- Catches crumbs and drips under the heaters of a countertop oven, throws the heat back up and shades the oven's floor.
- Datum: x = 0 at the cavity's middle, y = 0 at the front edge of its walls (positive backwards), z = 0 at its floor.
- Walls: 326 mm apart; back at y 290; shut door at y -2, with its lower screws at z 4, which the tray shades too.
- Ledges: on both walls, 56 mm long, centred at y 45, 145 and 245. Each starts at z 20 on the wall and slopes down at 45 degrees, reaching 5 mm in.
- Hold-down bumps: 38 mm long, centred at y 95 and 195. Their undersides start at z 20 on the wall and slope up at 45 degrees.
- Heaters: undersides at z 41.7, at y 140 and 170.
- It slides out forwards by hand, without tools, and is washed.
- Load: its contents, under 5 N.
- 100,000 a year.

Bright sheet does both jobs, catching and reflecting. Aluminium 3003 in 0.8 mm is light, does not rust in the sink and presses easily. The tray is blanked, pressed, trimmed and deburred. Trimming leaves sharp edges that can cut fingers, and hands pull the tray by its front lip and wash it. So the drawing calls for all cut edges to be deburred and rounded to about 0.2 mm, on both faces of the sheet. This is done with brushes along the edges, as tumbling would dull the bright sheet.

It is 323 mm wide, with 1.5 mm of play at each wall. Pushed fully to one side, it still lies 2 mm over the opposite ledges. Its flat rim runs between ledges and hold-down bumps, which keep it level when half drawn.

The pan is sunk 5 mm below the rim, with 14 mm corners and rounded edges that wipe clean. Its bottom rises 2 mm in a hipped cross-break, because a large flat sheet would drum and warp under the heaters.

The front edge turns up 11 mm as a finger hold, and the rear edge 13 mm so that crumbs stay in. The rear lip tops out near z 32 and passes under the heaters with about 10 mm to spare.

At 230 mm deep it reaches well past both heaters. With the tray at the front, the rear 56 mm of floor stays uncovered.

The part in FreeCAD (millimetres):

```python
"""Tray. The crumb tray: it slides under the lower heaters, throws their heat up, and shades the floor and the door's lower screws.

The origin is the tray's middle, at the underside of its rim. With the tray at the front, that is x 0, y 119, z 18.5 from the brief's datum.
"""

import FreeCAD as App
import Part
from FreeCAD import Vector
from math import radians, sqrt, tan

TRAY_W = 323
TRAY_D = 230
TRAY_T = 0.8
TRAY_LIP = 11
PAN_DEPTH = 5
HIP, HIP_RIDGE, HIP_H = (264, 180), (100, 1), 2


def flange(length, height, t=TRAY_T):
    """A square bend of outer radius 2 t, with its leg, along the front of the tray."""
    r = 2 * t
    outer = r - r * sqrt(0.5)
    inner = r - (r - t) * sqrt(0.5)
    bend_out = Part.Arc(Vector(0, 0, r), Vector(0, outer, outer), Vector(0, r, 0))
    bend_in = Part.Arc(Vector(0, r, t), Vector(0, inner, inner), Vector(0, t, r))
    end = Part.makePolygon([Vector(0, r, 0), Vector(0, r, t)])
    leg = Part.makePolygon(
        [Vector(0, t, r), Vector(0, t, height), Vector(0, 0, height), Vector(0, 0, r)]
    )
    profile = Part.Wire(
        [bend_out.toShape()] + end.Edges + [bend_in.toShape()] + leg.Edges
    )
    solid = Part.Face(profile).extrude(Vector(length, 0, 0))
    corners = [
        e
        for e in solid.Edges
        if e.BoundBox.ZMin > height - 0.1 and e.BoundBox.XLength < 0.1
    ]
    solid = solid.makeFillet(2, corners)
    return solid.translated(Vector(-length / 2, -TRAY_D / 2, 0))


def mound(z, length, width, r, h):
    """A tapered pad that goes down from z, by the sizes of its foot."""
    # a straight head, TRAY_T high, stands on the foot and leaves room for the chamfer
    pad = Part.makeBox(
        length, width, h + TRAY_T, Vector(-length / 2, -width / 2, z - h)
    )
    pad = pad.makeFillet(r, [e for e in pad.Edges if e.BoundBox.ZLength > h])
    return pad.makeChamfer(
        h, [e for e in pad.Edges if e.BoundBox.ZMax < z - h + 0.1]
    )


def rectangle(length, width, z):
    """A closed wire, centred on the z axis."""
    x, y = length / 2, width / 2
    return Part.makePolygon(
        [
            Vector(-x, -y, z),
            Vector(x, -y, z),
            Vector(x, y, z),
            Vector(-x, y, z),
            Vector(-x, -y, z),
        ]
    )


def hip(z):
    """The hipped body that rises from z."""
    return Part.makeLoft(
        [rectangle(*HIP, z), rectangle(*HIP_RIDGE, z + HIP_H)], True, True
    )


length, width, r = TRAY_W - 26, TRAY_D - 18, 14
inset = TRAY_T * tan(radians(45 / 2))

plate_d = TRAY_D - 4 * TRAY_T
tray = Part.makeBox(TRAY_W, plate_d, TRAY_T, Vector(-TRAY_W / 2, -plate_d / 2, 0))
tray = tray.fuse(mound(0, length, width, r, PAN_DEPTH))
tray = tray.cut(
    mound(TRAY_T, length - 2 * inset, width - 2 * inset, r - inset, PAN_DEPTH)
).removeSplitter()

# the level edges of the pan, inside and outside
pan = App.BoundBox(
    -length / 2 - 1,
    -width / 2 - 1,
    -PAN_DEPTH - 1,
    length / 2 + 1,
    width / 2 + 1,
    TRAY_T + 1,
)
tray = tray.makeFillet(
    4,
    [
        e
        for e in tray.Edges
        if pan.isInside(e.BoundBox) and e.BoundBox.ZLength < 0.1
    ],
)

# a hipped cross-break stiffens the pan
tray = tray.fuse(hip(TRAY_T - PAN_DEPTH)).cut(hip(-PAN_DEPTH))

tray = tray.fuse(flange(TRAY_W - 4, TRAY_LIP))
tray = tray.fuse(
    flange(TRAY_W - 14, TRAY_LIP + 2).rotated(Vector(0, 0, 0), Vector(0, 0, 1), 180)
)  # higher, so that crumbs stay in

# all cut edges are deburred and rounded to about 0.2, which is left undrawn
result = tray.removeSplitter()
Part.show(result)
```
